- Two taped electrode rolls form a block 170.1 x 65.1 mm and 186 mm high. This part insulates the block from the metal can that is slid over it: at least 200 megohm at 500 V, dry.
- Heights are from the part's underside; x and y from the block's centre, x along its width.
- The can's bore is 172.3 x 69.9 mm. The lid's underside is at 200.1 mm, and its edge is laser-welded with this part in place.
- Above, a polypropylene insert has feet in line with the block: 9 mm wide at both ends, 26 mm in the middle, with 3 mm corners. The part hangs on their sides, which are flat from 188.6 mm up.
- Below lies a spacer with electrolyte channels 4 mm wide. Their round ends centre on x = 0, ±30 and ±60 mm, y = ±16.2 mm, and must feed the rolls.
- It stays soaked in a sodium salt in carbonates for life, at -40 to 70 °C.
- One per cell, 1,000,000 a year.

Insulation here needs cover all round more than thickness, and there is about 1.1 mm a side between block and can at the narrow faces. One sheet of 0.1 mm polypropylene is die-cut and folded up round the rolls, so no seam crosses the floor or the broad faces. Polypropylene withstands the electrolyte and can be heat-welded to the insert.

The closures lie on the narrow faces. Flaps from the front and rear walls lap each other by 59 mm there, so above the lowest 15.5 mm no straight gap leads to the can. A 15 mm flap turned up from the floor closes the bottom edge. The rear flap is cut away 0.5 mm above it, so only two plies lie on top of each other over most of the face. This cut stops 5 mm short of the bend at the rear corner. The front flap and the end flap end at that bend: with a cut right up to it, nothing would lap there over the lowest 15.5 mm, and any slack in the folds would open a slit to the can. The strip that stays lies between the end flap and the front flap, a third ply of 0.1 mm for which the can has room. Folded, the bag measures 170.9 x 65.3 mm and leaves 0.7 mm a side in the can's width.

It is 198.1 mm high. That laps the flat sides of the insert's feet by 9.5 mm for the weld and stays 2 mm below the lid, away from the hot seam.

Ten 4 mm holes in the floor meet the spacer's channels and let electrolyte in.

The model, in CadQuery:

```python
"""Inner bag. One sheet folded up round the rolls. On each narrow face the front flap covers the rear and the end flap."""

import cadquery as cq

SHOULDER = 204.5
FILM = 0.1
PATCH_T = 0.3
WALL = 0.8
LID_T = 2
TURNS, FLAT_L, CORE_R = 42, 137.5, 0.3
FOIL, CATHODE_COAT, ANODE_COAT, SEPARATOR_T = 0.015, 0.085, 0.065, 0.02  # 170 and 65 g/m2 a face, 95% active
CATHODE_T, ANODE_T = FOIL + 2 * CATHODE_COAT, FOIL + 2 * ANODE_COAT
LAYER_SET = CATHODE_T + ANODE_T + 2 * SEPARATOR_T
CORE_T, SLEEVE_T = 8 * SEPARATOR_T, 3 * SEPARATOR_T
ANODE_R = CORE_R + CORE_T
CATHODE_R = ANODE_R + ANODE_T + SEPARATOR_T
ROLL_T = 2 * (CATHODE_R + TURNS * LAYER_SET + FOIL + SLEEVE_T)
TAPE_T = 0.05
SPACER_T = 1
WET_HOLE = 4
WET_PITCH = 30
WET_HOLES = 5
BAG_W, BAG_T, BAG_R, BAG_FOLD = FLAT_L + ROLL_T + 2 * TAPE_T, 2 * (ROLL_T + TAPE_T), 3, 0.1  # inside
BAG_DROP, END_FLAP, FLAP_GAP, PLY = 2, 15, 0.5, 0.15  # PLY: from one flap of the bag to the next
STRIP_W = 5  # left of the rear flap beside its bend, to lap the end flap
CAN_Z = 2 * FILM
LID_TOP = SHOULDER - PATCH_T - FILM
LID_Z = LID_TOP - LID_T
SPACER_Z = CAN_Z + WALL
BAG_Z = SPACER_Z + SPACER_T
BAG_H = LID_Z - BAG_DROP - BAG_Z


def film_channel(plane, across, height, radius):
    """Section of film folded to a U, `across` wide inside."""
    inner, outer = across / 2, across / 2 + FILM
    bend = radius + FILM
    return (
        cq.Workplane(plane)
        .moveTo(-outer, height)
        .lineTo(-outer, bend)
        .tangentArcPoint((bend, -bend))
        .lineTo(outer - bend, 0)
        .tangentArcPoint((bend, bend))
        .lineTo(outer, height)
        .lineTo(inner, height)
        .lineTo(inner, bend)
        .tangentArcPoint((-radius, -radius))
        .lineTo(radius - inner, FILM)
        .tangentArcPoint((-radius, radius))
        .lineTo(-inner, height)
        .close()
    )


leg, flap = FILM + BAG_FOLD, FILM + BAG_T - BAG_R
rear = cq.Plane((0, BAG_T / 2 + FILM, leg), (-1, 0, 0), (0, 0, 1))
front = cq.Plane((0, -BAG_T / 2 - FILM, leg), (1, 0, 0), (0, 0, 1))

bag = (
    # drawn straight up, clear of the end flap; the weld presses it onto the insert's feet
    film_channel(rear, BAG_W + 2 * PLY, flap, BAG_R)
    .extrude(BAG_H - leg)
    .cut(
        cq.Workplane("XY", origin=(0, -STRIP_W, 0)).box(
            2 * BAG_W, BAG_T - 2 * BAG_R, END_FLAP + FLAP_GAP, centered=(True, True, False)
        )
    )
    .union(film_channel(front, BAG_W + 4 * PLY, flap, BAG_R).extrude(BAG_H - leg))
)
for plane, across, along, legs in (("YZ", BAG_T, BAG_W, BAG_H), ("XZ", BAG_W, BAG_T, END_FLAP)):
    bag = bag.union(film_channel(plane, across, legs, BAG_FOLD).extrude(along / 2 - BAG_R, both=True))

# electrolyte reaches the rolls from below
wet_holes = (
    cq.Workplane("XY")
    .rarray(WET_PITCH, ROLL_T, WET_HOLES, 2)
    .circle(WET_HOLE / 2)
    .extrude(2 * FILM, both=True)
)

result = bag.cut(wet_holes)
```
